Hood for a battery manager's board; 30 a year. Datum: centre of the base plate's underside, z up, in mm.

- Base plate: 156 × 120 × 3. M4 screws at (±69, ±51), each with a spacer 6 across and 3 high.
- Board: 120 × 100, top face at z 19.6.
- Four live terminal posts, 9 across, at x −49 and −14, y ±24, with tops at z 31.6. Cable lugs are screwed on them.
- Sockets with tops at z 29.6: (10, 42), (34, 42) and (18, −42), 18.7, 15.7 and 9.7 long. Their plugs are 8.3 wide. The latches face the middle, stand 7 out from the plug's centre and must be reachable by thumb.
- Three 3 mm light pipes at x 36, 41 and 46, y −42.

Must insulate. Indoor use; only hands load it.

An insulating hood with this many openings, thirty times a year, would never repay a mould. It is sintered in black PA12.

The body is 148 × 112 mm and its top lies at z 30, just above the sockets, so the plugs' latches stay within reach. Each plug has a window 9.7 mm wide, with a notch towards the middle for its latch.

Round the posts a plateau rises 1 mm, to z 31. The posts end 0.6 mm higher, so lugs clamp on brass and not on nylon. Their holes are 10 mm.

The four screws sit in open corner bays on 3 mm ledges. The spacers, as high as the ledge, take the screws' squeeze. Walls are 2 mm and the roof 2.5 mm. Grooves, 1 mm deep in the top and 0.8 mm in the long walls, thin them locally, and the long wall at y −56 has a step 32 mm long.

CAD program (CadQuery, mm):

```python
"""Manager cover. Grooves run up its long walls and over its top. The posts come up through a plateau, and the long wall at y = -56 has a step."""

import cadquery as cq
from math import copysign

LIMITER = (4.3, 6, 3)  # takes an M4 screw's squeeze off a nylon ledge
BASE_T = 3
BOX_H = 30
BOX_WALL = 2
LEDGE_T = LIMITER[2]
BOX_CEILING = BOX_H - BOX_WALL - 0.5
POST_D = 9
LIGHT_PIPE_D = 3
WAY_PITCH = 3
HEADER_ENDS = 6.65
PLUG_W = 8.3
LATCH_W = 3.4
LATCH_OUT = 7
RIB_GROOVE = (3, 1)
MANAGER_BOX = (148, 112)
MANAGER_MOUNTS = [(x, y) for x in (-69, 69) for y in (-51, 51)]
MANAGER_POSTS = [(-49, 24), (-14, 24), (-49, -24), (-14, -24)]  # pack, charger, load, minus
MANAGER_PLUGS = [(10, (10, 42)), (8, (34, 42)), (4, (18, -42))]  # taps 0 to 7 and thermistor, taps 8 to 15, CAN and key; ways and place
MANAGER_LAMPS = [(36 + 5 * k, -42) for k in range(3)]
MANAGER_BAY, MANAGER_BAY_X, MANAGER_BAY_Z, MANAGER_PLATEAU = (32, 16), -30, 23.5, (52, 64, 1)
MANAGER_RIB_PITCH, MANAGER_RIB_W, MANAGER_FIELD = 16, 2, 28


def rods(points, d, low, high):
    """Upright round bars: holes where they are subtracted, bosses where they are added."""
    return cq.Workplane("XY").workplane(offset=low).pushPoints(points).circle(d / 2).extrude(high - low)


def slab(length, width, radius, low, high, at=((0, 0),)):
    """Blocks with rounded upright corners."""
    blocks = cq.Workplane("XY").workplane(offset=low).pushPoints(at).rect(length, width).extrude(high - low)
    return blocks.edges("|Z").fillet(radius) if radius else blocks


def row_of(ways):
    """From the first pin of a connector's row to its last."""
    return WAY_PITCH * (ways / 2 - 1)


def box_cover(size, bays, bay, mounts, posts, lamps):
    """A hood over a board, with bays in its walls whose ledges take the mounting screws."""
    cavity = slab(size[0] - 2 * BOX_WALL, size[1] - 2 * BOX_WALL, 3, BASE_T, BOX_CEILING).cut(
        slab(bay + 2 * BOX_WALL, bay + 2 * BOX_WALL, 7, 0, BOX_H, bays)
    )
    return (
        slab(*size, 5, BASE_T, BOX_H)
        .faces(">Z").edges().fillet(2.5)
        .cut(cavity)
        .cut(slab(bay, bay, 5, BASE_T + LEDGE_T, BOX_H, bays))
        .cut(rods(mounts, LIMITER[1] + 0.2, 0, BOX_H))
        .cut(rods(posts, POST_D + 1, BASE_T, BOX_H))
        .cut(rods(lamps, LIGHT_PIPE_D + 0.1, BASE_T, BOX_H))
    )


side, (bay_l, bay_w), plateau_top = MANAGER_BOX[1] / 2, MANAGER_BAY, BOX_H + MANAGER_PLATEAU[2]
ribs = [(MANAGER_RIB_PITCH * k, s * side) for k in range(-3, 4) for s in (-1, 1)]
cover = (
    box_cover(MANAGER_BOX, [(x * 74 / 69, y * 56 / 51) for x, y in MANAGER_MOUNTS], 20, MANAGER_MOUNTS, MANAGER_POSTS, MANAGER_LAMPS)
    .union(slab(bay_l + 2 * BOX_WALL, bay_w + BOX_WALL, 0, MANAGER_BAY_Z - BOX_WALL, BOX_CEILING, [(MANAGER_BAY_X, (bay_w + BOX_WALL) / 2 - side)]))
    .cut(slab(MANAGER_RIB_W, 1.6, 0, BASE_T, BOX_H, ribs))
    .cut(slab(MANAGER_RIB_W, 2 * side - MANAGER_FIELD, 0, BOX_H - RIB_GROOVE[1], BOX_H, ribs))
    .cut(slab(bay_l, 2 * bay_w, 4, MANAGER_BAY_Z, BOX_H, [(MANAGER_BAY_X, -side)]))
    .union(slab(*MANAGER_PLATEAU[:2], 6, BOX_CEILING, plateau_top, [((MANAGER_POSTS[0][0] + MANAGER_POSTS[1][0]) / 2, 0)]))
    .cut(rods(MANAGER_POSTS, POST_D + 1, BASE_T, plateau_top))
)
for ways, (x, y) in MANAGER_PLUGS:  # a window for each header, with a notch for the latch on its inner side
    cover = cover.cut(slab(row_of(ways) + HEADER_ENDS + 1.4, PLUG_W + 1.4, 1, BOX_CEILING, BOX_H, [(x, y)]))
    cover = cover.cut(slab(LATCH_W + 3, LATCH_OUT + 1, 1, BOX_CEILING, BOX_H, [(x, y - copysign((LATCH_OUT + 1) / 2, y))]))

result = cover
```
